Before a bioprinter prints, it drags its nozzles across a fixed wiper to take off hanging gel. Design that wiper.

- It sits in a pocket in an aluminium block: 106.4 mm long, 10.4 mm wide and 2 mm deep, with 3.2 mm corner radii.
- The tips cross it sideways, 0.5 mm above the block's top face. They are plastic cones, 0.9 mm across at the end, and a glass tip that breaks easily.
- The wiper must touch every tip at that height and give way without harming it.
- Gel, water and 70 % ethanol wet it daily.
- It must not lift out of the pocket when a tip drags on it, and a technician must be able to replace it.
- 40 machines are built a year, each with one.

Silicone of 40 Shore A is soft enough for the glass tip where it is free to bend, and stands water and ethanol. The shape is flat, so it is laser-cut from 3 mm sheet, with no tool to pay for.

The thickness follows from the pocket and the tips' height. Two millimetres lie in the pocket and 1 mm stands above the block, so a tip that crosses at 0.5 mm meets half a millimetre of rubber.

A solid strip 10 mm wide can't bend aside, so the tip has to dent it. With a modulus of 1.7 MPa, the rubber then presses on a 0.9 mm tip with about 1.7 x 0.9 x 0.5 / 0.75 = 1 N, too much to risk on the glass one. So the strip is cut away to a lip 1 mm thick along its middle, between end pieces 5 mm long that keep the full width. Corners of 1 mm radius, where the lip meets them, keep it from tearing there. Glued along its foot, the lip leans 1.7 mm aside under about 0.2 N. The tips cross it between the end pieces, 5 mm or more clear of them, as the lip is stiffer close to them. The pocket is open for 4.7 mm on each side of the lip, which gives it room to lean; gel that gathers there is wiped out with the ethanol.

The strip is 106 x 10 mm with 3 mm corners. That leaves 0.2 mm all round, so it drops in without buckling. Neutral-cure silicone glue on the pocket's floor holds it, as most other glues don't stick to silicone. The pocket's walls steady only the end pieces, so along the lip the glue takes the sideways drag: 0.2 N on a tip pulls at the edge of the lip's foot with about 0.6 MPa, and such glue holds 1 MPa or more. A worn strip is peeled out and a new one glued in.

The part in CadQuery (millimetres):

```python
"""Nozzle wiper, drawn where it lies in the machine: z counts from the bench, and the block's top face is at z = 112."""

import cadquery as cq

SERVICE_TOP = 112
WIPER_X, WIPER_Y, WIPER_T = (73, 83), (-90, 16), 3
LIP_T, LIP_R, WIPER_END = 1, 1, 5  # the lip that bends, its corners at the end pieces, and their length


def mid(span):
    return (span[0] + span[1]) / 2


width, length = WIPER_X[1] - WIPER_X[0], WIPER_Y[1] - WIPER_Y[0]
base = cq.Workplane("XY", origin=(mid(WIPER_X), mid(WIPER_Y), SERVICE_TOP - WIPER_T + 1))

wiper = base.rect(width, length).extrude(WIPER_T).edges("|Z").fillet(3)

# cut away beside the lip, and out past the strip's edge
for side in (-1, 1):
    window = (
        base.center(side * (LIP_T / 2 + 5), 0)
        .rect(10, length - 2 * WIPER_END)
        .extrude(WIPER_T)
        .edges("|Z")
        .fillet(LIP_R)
    )
    wiper = wiper.cut(window)

result = wiper
```
